- One of the two clockwise propellers (seen from above) of a 78 g toy quadcopter with four rotors. 200,000 a year.
- Datum: rotor axis, underside of the frame's hub z 0; mm.
- Shaft: 1.3 across from z 3.9 to 8.8, knurled at the tip.
- Frame boss below: top z 3.4. Spokes rise to z 3.3 at the rim.
- Guard ring: bore radius 37, z 0 to 9; the blades should run inside its height.
- Lift: 0.19 N in hover, up to 0.32 N. The drive gives 1.3 mN m at 12,600 rpm in hover, and about 2 mN m at 15,500 rpm.
- Children's fingers can reach it from above; it also hits curtains and furniture.
- The owner changes it by hand, without tools.

Fingers and furniture ask for a light blade that bends, so it is moulded in polypropylene with rounded tips. Three blades of 35 mm radius leave 2 mm to the guard ring.

Hover needs a downwash of √(0.19/(2 x 1.2 x 0.00385)) = 4.5 m/s. A 37 mm pitch at 12,600 rpm advances 7.8 m/s, so the blades keep a lifting angle. Near the root the twist stops at 25°, which leaves over 1 mm between the wide heel and the spokes. The section has 5% camber and thins from 1.5 mm at the root to 0.7 at the tip, with a 0.3 mm trailing edge that still fills in the mould. Lift and torque need a thrust stand.

The bore is 1.36 mm and only guides the shaft. Its last stretch, 1.28 mm, grips 1.5 mm of the knurled tip. I estimate a hold of 15 N, about fifty times the lift and still within a hand's pull.

The part in build123d (millimetres):

```python
"""Propeller B."""

import math
from functools import cache
from build123d import *

DRAFT = 1.0
LEAD_IN = 0.3
PROP_SEAT_D = 1.3
SHAFT_TOP = 8.8
KNURL_PRESS = 0.02
BLADES, PROP_R, TIP_R, HEEL_R = 3, 35.0, 2.3, 0.6
LEADING_ROOT, LEADING_TIP, TRAILING_TIP, HEEL_AT, HEEL_W = -1.8, -3.0, 2.5, 9.6, 7.7
NECK_AT, NECK_W, NECK_R, ROOT_AT = 5.0, 1.9, 2.0, 1.5
PROP_PITCH, ROOT_ANGLE, CAMBER, BLADE_Z = 37.0, 25.0, 0.05, 7.4
BLADE_TS, THICKEST_AT, TRAILING_T = (1.5, 1.15, 0.9, 0.8, 0.7), 0.25, 0.3  # thickness from root to tip, its place on the chord
PROP_HUB_D, PROP_HUB_Z, PROP_BAND, PROP_FOOT_D = 5.2, 3.9, (6.2, 9.1), 3.8
SPINNER_TOP, SPINNER_TIP_D, SPINNER_R = 11.6, 1.6, 3.2
PROP_GRIP_L, PROP_GUIDE_PLAY = 1.5, 0.06  # holds 15 N, fifty times its lift, and pulls off by hand
PROP_GRIP_Z = SHAFT_TOP - LEAD_IN - PROP_GRIP_L


def lean(height, angle=DRAFT):
    return abs(height) * math.tan(math.radians(angle))


def turned(*profile):
    """A solid of revolution about Z through the points (radius, z)."""
    with BuildPart() as body:
        with BuildSketch(Plane.XZ):
            Polygon(*profile, align=None)
        revolve()
    return body.part


def post(d, root, tip, draft=DRAFT):
    """A drafted boss or core pin from z = root to z = tip, d across at its tip."""
    return turned((0, root), (d / 2 + lean(tip - root, draft), root), (d / 2, tip), (0, tip))


def seat(d, mouth, floor):
    """A straight hole with a lead-in at its mouth."""
    return turned((0, mouth), (d / 2 + LEAD_IN / 2, mouth), (d / 2, mouth + math.copysign(LEAD_IN, floor - mouth)), (d / 2, floor), (0, floor))


def blade_point(x, s, above=0):
    """(y, z) at the radius x, so far above the camber line; s runs from 0 at the leading edge to 1 at the trailing edge."""
    between = lambda x0, v0, v1: v0 + (v1 - v0) * (x - x0) / (PROP_R - x0)
    leading, trailing = between(ROOT_AT, LEADING_ROOT, LEADING_TIP), between(HEEL_AT, HEEL_W, TRAILING_TIP)
    chord, slope = trailing - leading, min(PROP_PITCH / (2 * math.pi * x), lean(1, ROOT_ANGLE))
    y = leading + s * chord
    return y, BLADE_Z - y * slope + 4 * s * (1 - s) * CAMBER * chord + above


def aerofoil(x, thick):
    """A section from the trailing edge over the back, round the elliptic nose and along the face; it runs on a little past the trailing edge."""
    nose = [(THICKEST_AT * (1 - math.cos(t)), thick * math.sin(t)) for t in (math.radians(a) for a in (20, 40, 65, 90))]
    tail = [(THICKEST_AT + f * (1 - THICKEST_AT), thick - (thick - TRAILING_T) * f**4) for f in (0.2, 0.45, 0.68, 0.87, 1.03)]
    back, face = ([blade_point(x, s, side * t / 2) for s, t in nose + tail] for side in (1, -1))
    return [*back[::-1], blade_point(x, 0), *face]


BLADE_STATIONS = [ROOT_AT + k * (PROP_R + 1 - ROOT_AT) / (len(BLADE_TS) - 1) for k in range(len(BLADE_TS))]


def blade():
    with BuildPart() as body:
        for x, thick in zip(BLADE_STATIONS, BLADE_TS):
            points = aerofoil(x, thick)
            with BuildSketch(Plane.YZ.offset(x)):
                with BuildLine():
                    add(Edge.make_spline([Vector(p) for p in points], parameters=list(range(len(points)))))
                    Line(points[-1], points[0])
                make_face()
        loft()
        # The plan cuts neck, heel and tip, and passes just ahead of the nose
        with BuildSketch() as plan:
            Polygon((ROOT_AT + 0.1, LEADING_ROOT - 0.1), (PROP_R, LEADING_TIP - 0.1), (PROP_R, TRAILING_TIP), (HEEL_AT, HEEL_W), (NECK_AT, NECK_W), (ROOT_AT + 0.1, -LEADING_ROOT), align=None)
            fillet(plan.vertices().group_by(Axis.X)[-1], TIP_R)
            fillet(plan.vertices().sort_by(Axis.Y)[-1], HEEL_R)
            fillet(plan.vertices().filter_by_position(Axis.X, NECK_AT - 0.1, NECK_AT + 0.1), NECK_R)
        extrude(amount=SPINNER_TOP, mode=Mode.INTERSECT)
    return body.part


@cache
def make_propeller_b():
    """Turns clockwise, seen from above."""
    r, (low, high) = PROP_HUB_D / 2, PROP_BAND
    with BuildPart() as propeller:
        with BuildSketch(Plane.XZ):
            with BuildLine():
                Polyline((SPINNER_TIP_D / 2, SPINNER_TOP), (0, SPINNER_TOP), (0, PROP_HUB_Z), (PROP_FOOT_D / 2, PROP_HUB_Z), (r, low), (r, high))
                RadiusArc((r, high), (SPINNER_TIP_D / 2, SPINNER_TOP), -SPINNER_R)
            make_face()
        revolve()
        with PolarLocations(0, BLADES):
            add(blade())
        # The bore only guides the shaft, and grips its knurled tip
        add(seat(PROP_SEAT_D + PROP_GUIDE_PLAY, PROP_HUB_Z, PROP_GRIP_Z), mode=Mode.SUBTRACT)
        add(post(PROP_SEAT_D - KNURL_PRESS, PROP_GRIP_Z, SHAFT_TOP, 0), mode=Mode.SUBTRACT)
    return propeller.part


result = make_propeller_b()
```
